- Hangs one of three supports of a baffle cage from the lid of a sterile culture vessel, and seals its hole.
- Datum: the lid's underside, on the hole's axis.
- Lid: 16 mm thick, plain 10 mm hole with a small lead-in at the underside. The cage goes in from below.
- On top: a stocked thin nut, M10 x 1, 5 mm high.
- Seal: a stocked O-ring, 8.5 x 1 mm.
- Below: a solid 316L rod, 8 mm thick, that must hang square to the lid. The cage is joined to it from 135 mm down.
- Load: a third of the 0.6 kg cage, 2 N. Stirring torque of 0.5 N m, on three supports at 80 mm radius, adds 2 N sideways.
- 0.5 bar inside; steam at 121 °C, detergent, 70% ethanol. The lower end is in the culture's gas space.
- Quantity: 300 a year.

The cage comes from below, so the stud does too: a collar stops against the underside and the nut on top draws it up. It is turned from 316L bar, for the weld, and passivated.

- **Collar:** 13 mm across and 3 mm thick, to bear on the lid round the 10 mm hole.
- **Rod socket:** 8.1 mm wide and 2 mm deep. It centres and squares the 8 mm rod for welding. It is blind, so no leak path runs through the stud.
- **Seal:** the shank is 9.95 mm. A groove of 8.5 mm root leaves 0.75 mm for the 1 mm cord, a squeeze of 25%. It starts 2.4 mm up, above the hole's lead-in.
- **Thread:** it starts 1 mm below the lid's top, after a 2 mm relief, so the nut can pull tight. It ends 1 mm above the nut.
- **Strength:** 2 N at 135 mm bends the 8.5 mm groove section with 270 / 60 = 4.5 MPa.

The model, in OpenSCAD:

```openscad
// Hanger stud.

$fn = 96;

LID_T = 16;
SMALL_D = 10;  // the lid's hole, and the M10 x 1 thread
COLLAR_D = 13;
COLLAR_T = 3;
PLAY = 0.05;
SMALL_RING = 8.5;
SMALL_RING_Z = 3.15;
SMALL_GROOVE = 1.5;
PIPE_SOCKET = 2;
SOCKET_PLAY = 0.1;
NUT_T = 5;
STUD_TOP = LID_T + NUT_T + 1;
PIPE_D = 8;
eps = 0.01;

// Revolves an outline of [diameter, z] points about the z axis.
module turned(points) {
    rotate_extrude()
        polygon([for (p = points) [p[0] / 2, p[1]]]);
}

// Collar, sealed shank and M10 x 1 thread; it enters the lid from below.
module small_adapter(top) {
    shank_d = SMALL_D - PLAY;
    ring_low = SMALL_RING_Z - SMALL_GROOVE / 2;
    ring_high = SMALL_RING_Z + SMALL_GROOVE / 2;

    turned([
        // collar
        [0, -COLLAR_T],
        [COLLAR_D - 2 * 0.4, -COLLAR_T],
        [COLLAR_D, -COLLAR_T + 0.4],
        [COLLAR_D, 0],
        // shank with its ring groove
        [shank_d, 0],
        [shank_d, ring_low],
        [SMALL_RING, ring_low],
        [SMALL_RING, ring_high],
        [shank_d, ring_high],
        [shank_d, LID_T - 3],
        // thread and its undercut
        [8.6, LID_T - 3],
        [8.6, LID_T - 1],
        [SMALL_D, LID_T - 1],
        [SMALL_D, top - 0.6],
        [SMALL_D - 2 * 0.6, top],
        [0, top]
    ]);
}

module tube_socket(d = PIPE_D, depth = PIPE_SOCKET) {
    translate([0, 0, -COLLAR_T - eps])
        cylinder(d = d + SOCKET_PLAY, h = depth + eps);
}

difference() {
    small_adapter(STUD_TOP);
    tube_socket();
}
```
